Wet hands tilt a hot cooking machine by a smooth steel sleeve on its lever, and the sleeve needs a cover that doesn't slip, 1,000 a year. The sleeve is 20 mm in diameter; measured from its lower end, a 4 mm cross pin passes through it at 6 mm and must stay reachable, and a collar of 30 mm diameter, which two fingers hook behind to release the latch, begins at 97 mm. The cover sees steam, hot water and detergent, with some fat from the hands.

Plain EPDM tube, cut to length, does the job without a mould. EPDM stands steam, hot water and detergent well. Fat slowly swells it, so it is a part to inspect and replace.

The bore is 20 mm, the same as the sleeve, and the tube is glued on. A 2 mm wall brings the outside to 24 mm. That leaves the 30 mm collar standing 3 mm proud all round, enough for the fingers to feel and hook.

It is 86 mm long, about the width of a palm. The upper end butts against the collar, which sets its place during gluing and leaves no groove for dirt. The lower end stops 11 mm from the sleeve's end, 3 mm clear of the cross pin's edge, so the pin can be driven out with the cover in place.

CAD program (OpenSCAD, mm):

```openscad
// Grip. z is the distance from the axis that the lever turns about; the sleeve's lower end lies at z = 121.

$fn = 96;

SLEEVE_D = 20;
COLLAR_Z = 218;
GRIP_D = 24;
GRIP_START = 132;
eps = 0.01;

translate([0, 0, GRIP_START])
    difference() {
        cylinder(d = GRIP_D, h = COLLAR_Z - GRIP_START);
        translate([0, 0, -eps])
            cylinder(d = SLEEVE_D, h = COLLAR_Z - GRIP_START + 2 * eps);
    }
```
